On each side of a tracked robot a battery pack of 170 x 100 x 58 mm rides inside the track loop, in a case that also carries a track runner below and a tensioner above; 120 are needed a year. Measured from the hull's side and the point midway between the axles at their height, the hull offers M5 threads at 70 mm fore and aft, 30 mm up and down, and a socket 10 mm high with a 22 mm collar 70 mm to one end; the runner seats 70 mm below the axles' height and its four M4 screws come from below at 60 mm fore and aft, 14 and 52 mm out, and two M8 jack screws stand 104 mm fore and aft, 39 mm out, under a tensioner whose underside comes down to 69 mm above the axles' height. Wheels of 180 mm turn 205 mm fore and aft, flippers pass 79 mm out, a flat lid closes the outer side, and in mud and water the runner may take 720 N upward and each jack screw 150 N.

The case is a box, a bracket for the runner and a bracket for the tensioner. I mill all three from one 6061 block: at 120 a year a casting mould doesn't pay, and box and brackets need no joints between them.

The pocket's ends and its inner ribs leave the pack 0.5 mm on each side. Walls are 2 mm and the back is 3 mm, with a window where nothing bears. Two low ribs lift the pack 7 mm off the back, which makes room for the socket. Four inner ribs hold the pack's long sides and give the lid's and runner's M4 threads the depth that a 2 mm wall lacks.

The jack screws stand outside the box, so an ear 8 mm thick and 24 mm wide reaches out at each end. Even over the full 16.5 mm from the wall, 150 N gives 150 x 16.5 / 256 = 10 MPa in the ear. The 2 mm walls behind it are the weaker place: if the top wall took that moment alone, over the ear's 24 mm, it would see 150 x 16.5 / 16 = 155 MPa, still under the 240 MPa at which 6061-T6 yields. Depth is 68 mm, so lid and screw heads stay clear of the flippers.

CAD program (build123d, mm):

```python
"""Battery case."""

import math
from build123d import *

JACK_X = 104
EAR_Y = (53, 61)
MAIN_OUT = 153
HULL_OUT = 114
PACK, CASE_L, CASE_Y, CASE_DEPTH, CASE_WALL, CASE_BACK = (170, 100, 58), 175, (-70, EAR_Y[1]), 68, 2, 3
PITCH = {2: 0.4, 2.5: 0.45, 3: 0.5, 4: 0.7, 5: 0.8, 6: 1, 8: 1.25, 10: 1.5}
CLEAR = {2: 2.4, 2.5: 2.9, 3: 3.4, 4: 4.5, 5: 5.5, 6: 6.6, 8: 9}
HEAD = {2: 3.8, 2.5: 4.5, 3: 5.5, 4: 7, 5: 8.5, 6: 10, 8: 13}


def sin(a):
    return math.sin(math.radians(a))


def cos(a):
    return math.cos(math.radians(a))


def ring_of(d, count, start=0, at=(0, 0)):
    return [(at[0] + d / 2 * cos(start + 360 * k / count), at[1] + d / 2 * sin(start + 360 * k / count)) for k in range(count)]


def grid(us, vs):
    return [(u, v) for u in us for v in vs]


def both(v, about=0):
    return (about - v, about + v)


CASE_SCREWS, CASE_PLUG = grid(both(70), both(30)), (-70, 0)
LID_SCREWS, RUNNER_SCREWS = grid(both(60), (-60, 55.5)), grid(both(60), (14, 52))


def unit(way):
    return Vector(*[float(way[0] + "1") * (way[1] == a) for a in "XYZ"])


def spot(axis, level, p):
    return Vector(*{"X": (level, *p), "Y": (p[0], level, p[1]), "Z": (*p, level)}[axis[-1]])


def rect(us, vs, r=0):
    with BuildSketch() as s:
        with Locations((sum(us) / 2, sum(vs) / 2)):
            size = abs(us[1] - us[0]), abs(vs[1] - vs[0])
            RectangleRounded(*size, r) if r else Rectangle(*size)
    return s.sketch


def slot(a, b, w):
    with BuildSketch() as s:
        SlotCenterPoint(((a[0] + b[0]) / 2, (a[1] + b[1]) / 2), b, w)
    return s.sketch


def outline(points):
    """A polygon; a third number rounds that corner."""
    if sum(a[0] * b[1] - a[1] * b[0] for a, b in zip(points, points[1:] + points[:1])) < 0:
        points = points[::-1]
    with BuildSketch() as s:
        Polygon(*[p[:2] for p in points], align=None)
        for p in points:
            if len(p) > 2:
                fillet(s.vertices().sort_by_distance((*p[:2], 0))[0], p[2])
    return s.sketch


def rounded(sketch, r, inner=True):
    """The sketch with its inner corners (or, for a pocket, its outer ones) rounded for the cutter."""
    with BuildSketch() as s:
        add(sketch)
        share = lambda v: sum(any(f.is_inside((v.X + u, v.Y + w, 0)) for f in s.faces()) for u, w in ring_of(0.1, 24, 4))
        fillet([v for v in s.vertices() if (share(v) > 13 if inner else share(v) < 11)], r)
    return s.sketch


def pad(axis, span, sketch, mode=Mode.ADD):
    plane = {"X": Plane.YZ, "Y": Plane.XZ, "Z": Plane.XY}[axis]
    extrude(Pos(spot(axis, span[0], (0, 0))) * plane.location * sketch, span[1] - span[0], dir=unit("+" + axis), mode=mode)


def pocket(axis, span, sketch):
    pad(axis, span, sketch, Mode.SUBTRACT)


def turned(profile):
    """A solid about Z through (diameter, z) corners; a third number chamfers that corner."""
    corners, flat = [], [Vector(p[0] / 2, 0, p[1]) for p in profile]
    for k, p in enumerate(profile):
        sides = flat[k - 1], flat[(k + 1) % len(flat)]
        corners += [flat[k] + (q - flat[k]).normalized() * p[2] for q in sides] if len(p) > 2 else [flat[k]]
    return Solid.revolve(Face(Wire.make_polygon(corners)), 360, Axis.Z)


def sink(way, level, places, steps):
    """Holes that go in along "way" from "level", through (diameter, depth) corners."""
    tool = turned([(0, 0), *steps, *([(0, steps[-1][1])] if steps[-1][0] else [])])
    add([Plane(spot(way, level, p), z_dir=unit(way)).location * tool for p in places], mode=Mode.SUBTRACT)


def drill(way, level, places, d, depth, lead=0):
    sink(way, level, places, [(d + 2 * lead, 0), (d, lead), (d, depth)] if lead else [(d, 0), (d, depth)])


def clear(way, level, places, m, depth, head=0):
    """Clearance holes for M screws; head: the depth of a counterbore, or "sunk" for a countersink."""
    d, wide = CLEAR[m], max(HEAD[m] + 1, 5)
    mouth = [(2.24 * m, 0), (d, (2.24 * m - d) / 2)] if head == "sunk" else [(wide, 0), (wide, head), (d, head)] if head else [(d, 0)]
    sink(way, level, places, [*mouth, (d, depth)])


def tap(way, level, places, m, depth, through=False):
    core, deep = m - PITCH[m], depth + 2 * PITCH[m]
    sink(way, level, places, [(m, 0), (m, depth)] + ([] if through else [(core, depth), (core, deep), (0, deep + core / 2 * sin(20) / cos(20))]))


def case_outline():
    return rect(both(CASE_L / 2), CASE_Y, 8.3 + CASE_WALL)


depth, wall, back, middle = CASE_DEPTH, CASE_WALL, CASE_BACK, MAIN_OUT - HULL_OUT
ribs = [rect(both(4, x), (math.copysign(PACK[1] / 2 + 0.5, y), 2 * y)) for x, y in LID_SCREWS]  # hold the pack and take the screws of runner and lid
ear = [(CASE_L / 2 - 12, EAR_Y[1]), (JACK_X + 10, EAR_Y[1]), (JACK_X + 10, EAR_Y[0]), (CASE_L / 2, EAR_Y[0], 8.3), (CASE_L / 2, EAR_Y[0] - 12), (CASE_L / 2 - 12, EAR_Y[0] - 12)]
with BuildPart() as case:
    pad("Z", (0, depth), case_outline())
    for side in (-1, 1):
        pad("Z", both(12, middle), outline([(side * p[0], *p[1:]) for p in ear]))
    pocket("Z", (back, depth), rounded(rect(both(CASE_L / 2 - wall), (CASE_Y[0] + wall, CASE_Y[1] - wall)) - ribs, 8.3, False))
    pad("Z", (back, depth - PACK[2]), Sketch() + [slot((x, -32), (x, 32), 4) for x in both(44)])  # the pack lies on these
    pocket("Z", (0, back), rect(both(39), (-58, 50), 10))
    tap("+Y", CASE_Y[0], RUNNER_SCREWS, 4, 10)
    clear("-Y", EAR_Y[1], grid(both(JACK_X), (middle,)), 8, EAR_Y[1] - EAR_Y[0])
    clear("-Z", back, CASE_SCREWS, 5, back)
    drill("-Z", back, [CASE_PLUG], 23, back)
    tap("-Z", depth, LID_SCREWS, 4, 9)

result = case.part
```
